This piece turns air pressure into the pull and push that work two levers in a gripper. Datum: its rear end, resting on a flat cap; z runs forward.

- It slides 17.8 mm in a 40 mm bore that ends at z = 32, and passes a 16 mm hole there, with a rod seal in a groove from z = 33.8 to 37.2.
- Rear air enters from the side through a 2.5 mm hole centred at z = 1.
- A 5 x 13.8 mm steel roller, its end edges rounded by 1 mm, crosses the axis at z = 46.5, fixed in this piece. Two lever arms, together 8 mm thick, hang on its middle and reach up to 8.3 mm below it at the rod's surface.
- A fixed plate lies at z = 72.
- It carries a 40 x 32 x 3 seal, a split magnet ring 39 x 32 x 3, and a stop ring of 15 mm bore, 2.2 mm thick, on its front face.

Force: 880 N at 0.7 MPa, 60 cycles a minute. 10,000 a year.

Piston and rod are one turning in 6061-T6, so there is no joint to leak or loosen. Rod and rim run directly in the housing, so the rod is burnished and the piece is hard anodised and polished.

The rim is 39.8 mm and the rod 15.92 mm. An 18 mm heel, 1 mm high, lands on the cap and leaves the rest of the rear face open to the incoming air. A 15 mm neck holds the stop ring.

The fork is milled 8.5 mm wide and 9.2 mm deep below the roller, which clears the arms by 0.9 mm. The roller is pressed in from one side to a shoulder 6.8 mm past the axis, so both ends stay below the rod's surface; a 2 mm vent lets the air out. Its shorter straight seat is 1.55 mm long: 440 / (1.55 x 5) = 57 MPa, which 6061-T6 carries. At full stroke the rod's end stays 1.7 mm from the plate.

The model, in build123d:

```python
"""Piston."""

import math
from build123d import *

DRILL_POINT = 140
REAMING = 0.2
MOUTH = 0.4  # chamfer of the rear hollow and of the fork's open end
RECESS_DEPTH = 4
BORE, BORE_END = 40, 43
ROD_BORE = 16
RING_T = 1.75
CAP_Z = RECESS_DEPTH + RING_T
CAP_H = 5.25
PISTON_Z = CAP_Z + CAP_H
PISTON_D, PISTON_H, ROD_D = BORE - 0.2, 12, ROD_BORE - 0.08
HEEL_D, HEEL_H = 18, 1  # lands on the cap and leaves the rear face open to the air
HOLLOW_D, HOLLOW_DEPTH = 12, 8
SEAL_ID = 32
SEAL_GROOVE_Z = 3
SEAL_GROOVE_W = 3.6
MAGNET_ID = 32
MAGNET_Z, MAGNET_GROOVE_W = 7.6, 3.1
BUMPER_ID = 15
ROLLER_D = 5
ROLLER_SEAT, SEAT_MOUTH, UNREAMED = ROLLER_D - 0.02, 0.7, 0.5  # pressed into both cheeks; the reamer ends short of the floor
SEAT_FLOOR, VENT_D = 6.8, 2  # the shoulder, from the rod's axis, that keeps both ends of the roller well inside the rod
ROLLER_Z = 57.5  # from the housing's rear face, which lies PISTON_Z behind this piece's rear end
FORK_W, FORK_BELOW, FORK_ABOVE = 8.5, 9.2, 6
ROD_LEAD = (0.7, 2)  # lead-in for the rod seal, across and along
PISTON_L = ROLLER_Z + FORK_ABOVE - PISTON_Z
TURNED_EDGE = 0.3
PISTON_STROKE = 17.8  # moves each finger 0.5 past its rated stroke, which backlash and tolerances may take
BUMPER_H = BORE_END - PISTON_Z - PISTON_H - PISTON_STROKE


def point_length(d):
    return d / 2 / math.tan(math.radians(DRILL_POINT / 2))


def turned(profile):
    """A solid of revolution about z, from (radius, z) corners."""
    with BuildPart() as solid:
        with BuildSketch(Plane.XZ):
            Polygon(*profile, align=None)
        revolve(axis=Axis.Z)
    return solid.part


def blind_hole(d, depth, mouth=MOUTH):
    """A chamfered hole down from z = 0, ending in the drill's point."""
    return turned([(0, 0), (0, -depth - point_length(d)), (d / 2, -depth), (d / 2, -mouth), (d / 2 + mouth, 0)])


def facing(at, way):
    return Plane(origin=at, z_dir=way).location


rim, rod, neck = PISTON_D / 2, ROD_D / 2, BUMPER_ID / 2
cheek = [(FORK_W / 2, PISTON_L - FORK_ABOVE - FORK_BELOW), (FORK_W / 2, PISTON_L - MOUTH), (FORK_W / 2 + MOUTH, PISTON_L)]
hollow = blind_hole(HOLLOW_D, HOLLOW_DEPTH)
reamed, drilled = ROLLER_SEAT / 2, (ROLLER_D - REAMING) / 2
seat = turned([(0, rod), (0, -rod), (VENT_D / 2, -rod), (VENT_D / 2, -SEAT_FLOOR), (drilled, -SEAT_FLOOR),
               (drilled, UNREAMED - SEAT_FLOOR), (reamed, UNREAMED - SEAT_FLOOR), (reamed, rod - SEAT_MOUTH), (reamed + SEAT_MOUTH, rod)])
with BuildPart() as piston:
    with BuildSketch(Plane.XZ):
        Polygon((0, 0), (HEEL_D / 2, 0), (HEEL_D / 2 + HEEL_H, HEEL_H), (rim - TURNED_EDGE, HEEL_H), (rim, HEEL_H + TURNED_EDGE),
                (rim, PISTON_H - TURNED_EDGE), (rim - TURNED_EDGE, PISTON_H), (neck, PISTON_H),
                (neck, PISTON_H + BUMPER_H), (rod, PISTON_H + BUMPER_H),
                (rod, PISTON_L - ROD_LEAD[1]), (rod - ROD_LEAD[0], PISTON_L), (0, PISTON_L), align=None)
        for d, z, width in ((SEAL_ID, SEAL_GROOVE_Z, SEAL_GROOVE_W), (MAGNET_ID, MAGNET_Z, MAGNET_GROOVE_W)):
            with Locations((d / 2, z)):
                Rectangle(rim, width, align=Align.MIN, mode=Mode.SUBTRACT)
    revolve(axis=Axis.Z)
    with Locations(facing((0, 0, 0), (0, 0, -1))):
        add(hollow, mode=Mode.SUBTRACT)
    with BuildSketch(Plane.YZ):
        Polygon(*cheek, *[(-y, z) for y, z in reversed(cheek)], align=None)
    extrude(amount=rim, both=True, mode=Mode.SUBTRACT)
    with Locations(facing((0, 0, ROLLER_Z - PISTON_Z), (0, -1, 0))):
        add(seat, mode=Mode.SUBTRACT)

result = piston.part
```
